The user of a window robot takes its round cloths off to wash them. Each is stretched over a ring that fastens to a driven disc without tools, at any angle the hand offers it. 120,000 a year.

Radii from the disc's axis, heights from the glass, in mm:

- Cloth: 3 thick, but 1.6 where it is stretched round the ring's edge; its hem holds a 4 x 1 elastic.
- Next cloth: its axis is 147 away, and the two must not touch.
- Disc: skirt of outer radius 50, lower edge at 6. Inside are 12 radial vanes, 1.5 thick, from 6.5 to 19, pointed below. A step between them has its inner edge at radius 40 and its top at 19.
- Body: 18 above the glass between the discs, 23.5 over them.
- Loads: 1.75 N m; 29 N of suction, which should act on as wide an area as possible.
- Wet, and often snapped on and off.

The ring has to flex at every cloth change, so it is moulded in polypropylene. Its radius of 69.9 mm, with 1.6 mm of stretched cloth on it, leaves neighbouring cloths 4 mm apart.

Four lugs reach up between the vanes. Each comes to a point, with sides 40° from upright, and nearly fills its bay, so it turns the ring into place and then carries the torque: 1.75 N m / (4 x 39 mm) = 11 N each. Their hooks catch 0.7 mm over the step. For a leaf 1.7 mm thick and 13 mm long that is about 1% strain. Sloping undersides let a hand peel the ring off from one side.

The disc's skirt seals on a 2 mm ledge inside a collar. Out to a radius of 53 mm the underside stands 1 mm off the cloth, so suction reaches that far. Beyond, 48 small studs bite into the cloth. Twenty-four ribs stiffen the rim and stop short of the top to leave room for the elastic.

The part in CadQuery (millimetres):

```python
"""Cloth ring."""

import math
import cadquery as cq

WALL = 2
RIB = 1.2
DRAFT = 0.6
SHUT_OFF_DRAFT = 3
CLOTH_T = 3
CLOTH_H = 13
CLOTH_EDGE_R = 8
ELASTIC_T = 1
LEDGE_R, COLLAR_R, COLLAR_Z = 46.5, 50.2, 14  # ring
RELIEF_R, RELIEF = 53, 1  # the ring stands off the cloth out to here, so that the vacuum has more area
RING_R, RING_RIBS = 69.9, 24  # the cloth is stretched over it
LUGS, LUG_T, LUG_PLAY, LUG_TOP_Z, LUG_POINT = 4, 1.7, 0.15, 22.3, 40  # each fills a bay between two vanes, and its point turns the ring into place
HOOK_W, HOOK, HOOK_RAMP, HOOK_LEAD_IN = 6, 0.7, 60, 30  # the lugs' hooks snap on with about 25 N, and a hand peels them off from one side
STUD_D, STUD_H, STUD_RINGS = 1, 0.8, (56, 62)  # they bite into the cloth
DISC_TOP_Z = 21
SKIRT_Z, CATCH_Z = CLOTH_T + RELIEF + WALL, DISC_TOP_Z - WALL
VANES, VANE_T, WINDOW_R = 12, 1.5, (14, 40)


def rounded(corners):
    """A polygon whose corners are x and y. A third number at a corner rounds it."""
    points = [corner[:2] for corner in corners]
    sketch = cq.Sketch().polygon([*points, points[0]])
    for x, y, *radius in corners:
        if radius:
            sketch = sketch.vertices(cq.selectors.NearestToPointSelector((x, y, 0))).fillet(radius[0]).reset()
    return sketch


LUG_X = WINDOW_R[1] - 0.3  # the lug's outer face
HOOK_X = WINDOW_R[1] + HOOK


def hook_ramp(x):
    """Height of a hook's underside, which bears on the edge of the disc's step."""
    return CATCH_Z + (x - math.sqrt(WINDOW_R[1] ** 2 - (HOOK_W / 2) ** 2)) / math.tan(math.radians(HOOK_RAMP))


def under_hook():
    """The room under a hook, which is open down through the ring."""
    x0, x1, half, root = LUG_X - 0.3, HOOK_X + 0.3, HOOK_W / 2 + 0.1, CLOTH_T + RELIEF
    face, sides = ((LUG_TOP_Z - root) * math.tan(math.radians(draft)) for draft in (DRAFT, SHUT_OFF_DRAFT))
    room = (
        cq.Workplane("XY", origin=(0, 0, root))
        .moveTo((x0 + x1 + sides) / 2, 0)
        .rect(x1 + sides - x0, 2 * (half + sides))
        .workplane(offset=LUG_TOP_Z - root)
        .moveTo((x0 + face + x1) / 2, 0)
        .rect(x1 - x0 - face, 2 * half)
        .loft(ruled=True)
    )
    below_ramp = (
        cq.Workplane("XZ", origin=(0, HOOK_W, 0))
        .polyline([(x0, 0), (LEDGE_R, 0), (LEDGE_R, hook_ramp(LEDGE_R)), (x0, hook_ramp(x0))])
        .close()
        .extrude(2 * HOOK_W)
    )
    return room.intersect(below_ramp)


def hooked_lug():
    """A pointed leaf in the middle of a bay, with its hook and the tab that it stands on."""
    bay, inner, nose = math.radians(180 / VANES), LUG_X - LUG_T, hook_ramp(HOOK_X) + 0.3
    flank = lambda x: x * math.tan(bay) - (VANE_T / 2 - 0.2 + LUG_PLAY) / math.cos(bay)
    foot = lambda x1: rounded([(inner, -flank(inner), 0.3), (x1, -flank(x1), 0.3), (x1, flank(x1), 0.3), (inner, flank(inner), 0.3)])
    spread = 0.3 + LUG_TOP_Z * math.tan(math.radians(LUG_POINT))
    crest = HOOK_X - (LUG_TOP_Z - nose) * math.tan(math.radians(HOOK_LEAD_IN))
    leaf = cq.Workplane("XY", origin=(0, 0, SKIRT_Z)).placeSketch(foot(LUG_X)).extrude(LUG_TOP_Z - SKIRT_Z, taper=DRAFT)
    hook = (
        cq.Workplane("XZ", origin=(0, HOOK_W / 2, 0))
        .polyline([(inner + 1, CATCH_Z - 1), (HOOK_X, CATCH_Z - 1), (HOOK_X, nose), (crest, LUG_TOP_Z), (inner + 1, LUG_TOP_Z)])
        .close()
        .extrude(HOOK_W)
    )
    point = (
        cq.Workplane("YZ")
        .polyline([(-spread, 0), (spread, 0), (0.3, LUG_TOP_Z), (-0.3, LUG_TOP_Z)])
        .close()
        .extrude(RING_R)
    )
    tab = cq.Workplane("XY", origin=(0, 0, CLOTH_T + RELIEF)).placeSketch(foot(LEDGE_R + 0.5)).extrude(SKIRT_Z - CLOTH_T - RELIEF)
    return leaf.union(hook).intersect(point).union(tab).cut(under_hook())


def make_cloth_ring():
    rim, top, edge = RING_R, CLOTH_H - CLOTH_T, CLOTH_EDGE_R - CLOTH_T
    bore, collar, floor, ledge = COLLAR_R + 0.1, COLLAR_R + WALL, CLOTH_T + WALL, CLOTH_T + RELIEF
    # the disc's skirt seals on the ledge
    profile = rounded([(LEDGE_R, ledge), (RELIEF_R, ledge), (RELIEF_R + RELIEF, CLOTH_T), (rim, CLOTH_T, edge), (rim, top, 1.5), (rim - WALL - 0.2, top), (rim - WALL - 0.3, floor, edge - WALL),
                       (collar + RELIEF, floor), (collar, SKIRT_Z), (collar - 0.1, COLLAR_Z), (bore + 0.8, COLLAR_Z), (bore, COLLAR_Z - 1.5), (COLLAR_R, SKIRT_Z), (LEDGE_R, SKIRT_Z)])
    ring = cq.Workplane("XZ").placeSketch(profile).revolve(360, (0, 0, 0), (0, 1, 0))

    rib_start, rib_end = collar - 1, rim - 1.6
    ribs = (
        cq.Workplane("XY", origin=(0, 0, floor))
        .polarArray((rib_start + rib_end) / 2, 0, 360, RING_RIBS)
        .rect(rib_end - rib_start, RIB)
        .extrude(top - ELASTIC_T - 0.3 - floor, taper=DRAFT)
    )
    ring = ring.union(ribs)

    stud = cq.Solid.makeCone(
        STUD_D / 2 + STUD_H * math.tan(math.radians(20)), STUD_D / 2, STUD_H, cq.Vector(0, 0, CLOTH_T), cq.Vector(0, 0, -1)
    )
    for r in STUD_RINGS:
        ring = ring.union(cq.Workplane("XY").polarArray(r, 0, 360, RING_RIBS).eachpoint(lambda loc: stud.moved(loc)))

    lug = hooked_lug()
    for i in range(LUGS):
        ring = ring.union(lug.rotate((0, 0, 0), (0, 0, 1), 180 / VANES + i * 360 / LUGS))
    return ring


result = make_cloth_ring()
```
